Each year 4,000 rack batteries of 46 kg need a case body that slides on rails between posts 450 mm apart; x counts from its middle, y from the front face, z from its underside. Two cell rows, 36 kg and 432.2 wide, reach back to y 448.4 and bolt to M5 threads at x ±210.5, y 124.25, 264.25, 295.75 and 435.75, against 25.5 g upwards; gas ducts 27 wide end at both walls at y 194.25 and 365.75, z 132, and electronics needing air fill y 30 to 100. A 2 mm front panel, its edges rounded to 3.5, closes the front; its flanges lie inside the walls and on the floor. M4 nuts wait inside at y 14.5 (z 20, 61, 102, 143, behind outside ears; floor x 0, ±170), at y 94.5 (z 25, 70; floor x 0, ±170) and at z 152 (y 50, 175, 300, 425; rear x 0, ±170) in a lid whose 1.2 mm flange hangs 0.4 inside the walls, from z 163 to 145.

Floor, sides and rear are one folded sheet of 1.5 mm DC01, 438 wide: 6 mm a side to the posts outside, 1.4 to the cell rows inside. A turret punch makes slots, screw seats and ledges in one set-up, which suits 4,000 a year without a large press die.

The floor has no holes at the M5 points; studs are welded there, so nothing stands proud on the rails. For the same reason the floor's six screw holes are countersunk, as are 15 in the walls. The eight under the ears are plain, as the ears hold those heads.

Four ledges are lanced 2 mm inwards with their tops at z 145. The lid's flange stands on them, 0.4 + 1.2 mm from the wall, and its nuts line up with the holes.

Each duct end meets five slots of 19 × 3 mm. Beside the electronics, seven 30 × 3 slots lie low and seven high in each wall, so warm air can rise out. The rear folds end in open corner reliefs.

CAD program (build123d, mm):

```python
"""Tray."""

import math
from build123d import *

WIDTH, DEPTH, HEIGHT = 438, 455, 163
TRAY_T = 1.5
PANEL_T = 2
BEND_R = 1.5
CORNER_RELIEF = 4.5
CORNER_GAP = 0.3
INNER_W = WIDTH - 2 * TRAY_T
SET_BACK = PANEL_T + BEND_R  # tray and lid begin behind the panel's rounded edge
LID_FLANGE = 18
VENT_W, VENT_PITCH = 3, 8
SIDE_VENT_Y, SIDE_VENT_ZS, SIDE_VENT_L, SIDE_VENTS = 56, (30, 100), 30, 7  # below the level of the bare end terminals
OUTLET_PITCH, OUTLET_L, OUTLETS = 6, 19, 5  # way out for vent gas, at both ends of each gas duct
LEDGE, RAMP_ANGLE, REAR_LEDGE_SPAN = (16, 4, 2), 45, 280  # lanced bridges on which the lid's flanges stand
CLEARANCE = {4: 4.5, 5: 5.5, 6: 6.6, 8: 9}
SUNK_HEAD_D = 6.6
FRONT_SCREW_Y = 14.5
EAR_SCREW_ZS = [HEIGHT / 2 + 41 * (k - 1.5) for k in range(4)]
CROSS_SCREW_XS = (-170, 0, 170)  # in the floor and along the rear
LID_SCREW_YS, LID_SCREW_DROP = (50, 175, 300, 425), 11
LID_SCREW_Z = HEIGHT - LID_SCREW_DROP
DRAFT = 1
CELL_T = 50
POLE_SPAN = 120
FLOOR_LINER_T = 1
PAD_GAP = 1.5
CELL_PITCH = CELL_T + PAD_GAP
ROW_PITCH = POLE_SPAN + CELL_PITCH  # one size of link spans two cells or two rows
STACK_Y = 280
ROW_YS = (STACK_Y - ROW_PITCH / 2, STACK_Y + ROW_PITCH / 2)
CELL_Z = TRAY_T + FLOOR_LINER_T
PLATE_H = 119.5
PLATE_TOP = CELL_Z + PLATE_H
HOLD_H = 22
HOLD_T = 1.5
DUCT_Z = PLATE_TOP + (HOLD_H - HOLD_T) / 2
BULKHEAD_SCREW_Y, BULKHEAD_SCREW_ZS = 94.5, (25, 70)
ON_BASE = (Align.CENTER, Align.CENTER, Align.MIN)
SIDES = (-1, 1)


def to_rear(x, z, y):
    return Location((x, y, z), (-90, 0, 0))


def to_side(way, x, y, z):
    return Location((x, y, z), (0, 90 * way, 0))


def to_floor(x, y, z):
    return Location((x, y, z), (180, 0, 0))


LEDGE_Z = HEIGHT - LID_FLANGE - LEDGE[1] / 2
LEDGES = ([Plane((s * WIDTH / 2, STACK_Y, LEDGE_Z), x_dir=(0, s, 0), z_dir=(0, 0, 1)) for s in SIDES]
          + [Plane((s * REAR_LEDGE_SPAN / 2, DEPTH, LEDGE_Z), x_dir=(-1, 0, 0), z_dir=(0, 0, 1)) for s in SIDES])
SILL_SCREWS = [to_floor(x, FRONT_SCREW_Y, 0) for x in CROSS_SCREW_XS]
WALL_SCREWS = [to_side(s, s * WIDTH / 2, BULKHEAD_SCREW_Y, z) for s in SIDES for z in BULKHEAD_SCREW_ZS]
FOOT_SCREWS = [to_floor(x, BULKHEAD_SCREW_Y, 0) for x in CROSS_SCREW_XS]
BULKHEAD_SCREWS = WALL_SCREWS + FOOT_SCREWS
LID_SCREWS = ([to_side(s, s * WIDTH / 2, y, LID_SCREW_Z) for s in SIDES for y in LID_SCREW_YS]
              + [to_rear(x, LID_SCREW_Z, DEPTH) for x in CROSS_SCREW_XS])


def lean(height, angle=DRAFT):
    return height * math.tan(math.radians(angle))


def long_edges(builder, axis, at):
    """The edges of a pan that lie at this level, without those of its corner reliefs."""
    return builder.edges().filter_by_position(axis, at - 0.01, at + 0.01).filter_by(lambda edge: edge.length > HEIGHT / 2)


with BuildPart() as tray:
    with Locations((0, SET_BACK, 0)):
        Box(WIDTH, DEPTH - SET_BACK, HEIGHT, align=(Align.CENTER, Align.MIN, Align.MIN))
    with Locations((0, 0, TRAY_T)):
        Box(INNER_W, DEPTH - TRAY_T, HEIGHT, align=(Align.CENTER, Align.MIN, Align.MIN), mode=Mode.SUBTRACT)
    with Locations(*[(s * WIDTH / 2, DEPTH, 0) for s in SIDES]):
        Box(2 * CORNER_RELIEF, 2 * CORNER_RELIEF, 2 * CORNER_RELIEF, mode=Mode.SUBTRACT)
    with Locations(*[(s * (INNER_W - CORNER_GAP) / 2, DEPTH, 0) for s in SIDES]):
        Box(CORNER_GAP, 2 * CORNER_RELIEF, HEIGHT, align=ON_BASE, mode=Mode.SUBTRACT)
    fillet(long_edges(tray, Axis.Z, TRAY_T).sort_by(Axis.Y)[1:], BEND_R)
    fillet(long_edges(tray, Axis.Z, 0).sort_by(Axis.Y)[1:], BEND_R + TRAY_T)
    with BuildSketch(Plane.YZ):
        with Locations(*[(SIDE_VENT_Y, z) for z in SIDE_VENT_ZS]), GridLocations(VENT_PITCH, 0, SIDE_VENTS, 1):
            SlotOverall(SIDE_VENT_L, VENT_W, rotation=90)
        with Locations(*[(y, DUCT_Z) for y in ROW_YS]), GridLocations(OUTLET_PITCH, 0, OUTLETS, 1):
            SlotOverall(OUTLET_L, VENT_W, rotation=90)
        with Locations(*[(FRONT_SCREW_Y, z) for z in EAR_SCREW_ZS]):
            Circle(CLEARANCE[4] / 2)
    extrude(amount=WIDTH / 2, both=True, mode=Mode.SUBTRACT)
    for level, mode in ((TRAY_T, Mode.ADD), (0, Mode.SUBTRACT)):
        with BuildSketch(*LEDGES):
            with Locations((0, level)):
                Trapezoid(LEDGE[0] + 2 * lean(level - TRAY_T / 2, RAMP_ANGLE / 2), LEDGE[2], RAMP_ANGLE, align=(Align.CENTER, Align.MIN))
        extrude(amount=LEDGE[1] / 2, both=True, mode=mode)
    with Locations(*SILL_SCREWS, *BULKHEAD_SCREWS, *LID_SCREWS):
        CounterSinkHole(CLEARANCE[4] / 2, SUNK_HEAD_D / 2, TRAY_T, 90)

result = tray.part
```
